To keep its trailing castors on the floor in a stop, an indoor robot needs at least 5 kg of ballast on the steel bridge above them, made as four equal pieces in one stack, so 6,000 a year. From the robot's axis, backward and to each side, the bridge has M6 threads for it at 136 and 122 mm. Lock nuts 7 mm high and 11.5 mm across corners stand on the bridge at 131 and 179 back, 56 and 104 aside; 10.5 mm screw heads stand at 128 back and 139 aside, and on the centre line at 119 and 180 back. A motor driver's case reaches back to 122.5 mm, charging parts come forward to 205 mm, and the outer cover's inside has 238 mm radius.

Ballast wants cheap, dense material in a flat space. Laser-cut 8 mm mild steel, zinc plated, needs no tool, and one leaf can be lifted and placed by hand.

The leaf fills the room from 124 to 200 mm behind the axis, inside a circle of 222 mm radius. After the holes about 20,900 mm² remain, so a leaf weighs 20,900 × 8 × 7.85 / 10⁶ = 1.31 kg, and four weigh 5.2 kg.

Holes of 13 mm clear the nuts and screw heads, so the first leaf lies flat on the bridge. All four have the same holes, so there's one piece to cut and no order to mind.

Closed holes in the front row would leave a web of 0.5 mm or none at the edge, so that row runs out as open slots. Two 6.6 mm holes take the long M6 screws through the whole stack.

The model, in OpenSCAD:

```openscad
// Counterweight. One leaf, from 8 mm sheet; it clears the nuts and screw heads on the bridge. The origin is on the robot's axis, and -y is backward.

$fn = 96;

CLEAR_6 = 6.6;
PLATE_T = 8;
CASTOR_X = 80;
CASTOR_Y = 155;
CASTOR_HOLES = 48;
BRIDGE_SCREWS = [[-139, 128], [0, 119], [0, 180], [139, 128]];  // on spacer posts, which stand on both sides of each castor
WEIGHT_R = 222;
WEIGHT_YS = [-200, -124];
WEIGHT_SCREW = [122, -136];
WEIGHT_HOLE = 13;
CORNER_R = 5;

function grid(w, h, x = 0, y = 0) =
    [for (i = [-1, 1], k = [-1, 1]) [x + i * w / 2, y + k * h / 2]];

// Round holes, as a sketch to subtract.
module holes(points, d) {
    for (p = points)
        translate(p)
            circle(d = d);
}

CASTORS = grid(2 * CASTOR_X, 2 * CASTOR_Y);
CASTOR_BOLTS = [for (c = CASTORS) each grid(CASTOR_HOLES, CASTOR_HOLES, c[0], c[1])];
BRIDGE_FEET = [for (s = [-1, 1], p = BRIDGE_SCREWS) [p[0], s * p[1]]];
WEIGHT_SCREWS = [for (s = [1, -1]) [s * WEIGHT_SCREW[0], WEIGHT_SCREW[1]]];

module outline() {
    offset(r = CORNER_R)
        offset(delta = -CORNER_R)
            intersection() {
                translate([-WEIGHT_R, WEIGHT_YS[0]])
                    square([2 * WEIGHT_R, WEIGHT_YS[1] - WEIGHT_YS[0]]);
                circle(WEIGHT_R, $fn = 360);
            }
}

module plan() {
    difference() {
        outline();
        holes(concat(CASTOR_BOLTS, BRIDGE_FEET), WEIGHT_HOLE);
        // the inner row runs out at the edge
        for (p = concat(CASTOR_BOLTS, BRIDGE_FEET))
            if (-CASTOR_Y < p[1] && p[1] < WEIGHT_YS[1])
                translate([p[0] - WEIGHT_HOLE / 2, p[1]])
                    square(WEIGHT_HOLE);
        holes(WEIGHT_SCREWS, CLEAR_6);
    }
}

linear_extrude(PLATE_T)
    plan();
```
